A ring is needed that traps a rotating draw nut against the rear of a chuck's plunger and passes its pull on. Depths are from the plunger's rear face.

- Plunger: spigot 70.36, 1.5 long; six M5 threads on a 79 circle, 35 degrees either side of three jaw axes.
- Draw nut: flange 70 across and 4 thick, then a 65 body with an R1 root. It must turn freely.
- Detent: the nut has six notches at depth 9.3. One 4 mm ball, its spring and an M5 set screw need a home midway between two jaws.
- Three jaw tails, 24 wide, come in 9 mm deep from the front.
- Bolts limit the outside to 94. A fixed plate, bored to 78.8, lies 28 behind the datum. The ring moves back 15 and lands on it.
- Pull 24.7 kN, two million times. 400 a year.

All 24.7 kN pass from the draw nut's flange into this ring and on through six screws, 4.1 kN each. Nothing slides on it under load, so it needs strength, not a hard skin: 42CrMo4 hollow bar, bought at 30 HRC, turned, drilled and blackened.

It is 13 thick, so that it lands on the plate after exactly 15 mm. The 70.4 recess is 5.7 deep. With the spigot in it, 4.2 mm remain for the 4 mm flange, which can turn. The bore's edge has a 1 mm chamfer that clears the flange's root.

Three notches, 25 wide and 9.5 deep, take the jaw tails. They cut away a third of the shoulder, which leaves about 200 mm² and 120 MPa. The screw heads are sunk, since the rear face is a stop. One radial hole, tapped M5 at its outer end, holds ball and spring.

The part in CadQuery (millimetres):

```python
"""Plunger nut. The origin is the middle of the face that bears on the plunger."""

import math
import cadquery as cq

JAWS = 3
SECTOR = 360 / JAWS
JAW_ANGLES = [k * SECTOR for k in range(JAWS)]
THROUGH_D = 52
LEAD_IN = 0.5
TAP_DRILL = {4: 3.3, 5: 4.2, 6: 5, 8: 6.8, 10: 8.5}
SPIGOT_D = 70.4
RING_D, RING_L, RING_BORE_D, RING_RECESS_L = 89.8, 13, 65.1, 5.7
RING_SCREW_ANGLE = 35
RING_CIRCLE = 79
RING_HOLE_D, RING_BORE_FOR_HEAD, RING_HEAD_DEPTH = 5.5, 9, 5.5
RING_NOTCH_W, RING_NOTCH_DEPTH = 25, 9.5  # the hooks dip in when the jaws are open
NUT_FILLET = 1  # the flange's root, which bears the pull at every clamping; the plunger nut's chamfer clears it
DETENT_AT = 9.3
DETENT_SCREW_M = 5
DETENT_TAPPED = 6.5


def polar(r, angle):
    return r * math.cos(math.radians(angle)), r * math.sin(math.radians(angle))


RING_SCREWS = [polar(RING_CIRCLE / 2, a + way * RING_SCREW_ANGLE) for a in JAW_ANGLES for way in (-1, 1)]
DETENT_ANGLE = SECTOR / 2


def rim_plane(angle, height, depth):
    """A plane that looks out of the rim at that angle, that far from the axis; its x runs round the chuck."""
    return cq.Plane(
        origin=(*polar(height, angle), -depth),
        xDir=(*polar(1, angle + 90), 0),
        normal=(*polar(1, angle), 0),
    )


profile = [
    (RING_BORE_D / 2, -RING_L),
    (RING_D / 2 - LEAD_IN, -RING_L),
    (RING_D / 2, -RING_L + LEAD_IN),
    (RING_D / 2, -LEAD_IN),
    (RING_D / 2 - LEAD_IN, 0),
    (SPIGOT_D / 2 + LEAD_IN, 0),
    (SPIGOT_D / 2, -LEAD_IN),
    (SPIGOT_D / 2, -RING_RECESS_L),
    (RING_BORE_D / 2 + NUT_FILLET, -RING_RECESS_L),
    (RING_BORE_D / 2, -RING_RECESS_L - NUT_FILLET),
]
notches = (
    cq.Workplane("XY")
    .polarArray(RING_D / 2, 0, 360, JAWS)
    .rect(RING_D / 2, RING_NOTCH_W)
    .extrude(-RING_NOTCH_DEPTH)
)
ring = (
    cq.Workplane("XZ")
    .polyline(profile)
    .close()
    .revolve(360, (0, 0, 0), (0, 1, 0))
    .cut(notches)
)
ring = (
    ring.faces("<Z")
    .workplane(origin=(0, 0, -RING_L))
    .pushPoints(RING_SCREWS)
    .cboreHole(RING_HOLE_D, RING_BORE_FOR_HEAD, RING_HEAD_DEPTH)
)
ring = (
    ring.copyWorkplane(cq.Workplane(rim_plane(DETENT_ANGLE, RING_D / 2, DETENT_AT)))
    .pushPoints([(0, 0)])
    .cboreHole(TAP_DRILL[DETENT_SCREW_M], DETENT_SCREW_M, DETENT_TAPPED, depth=RING_D / 2 - THROUGH_D / 2)
)

result = ring
```
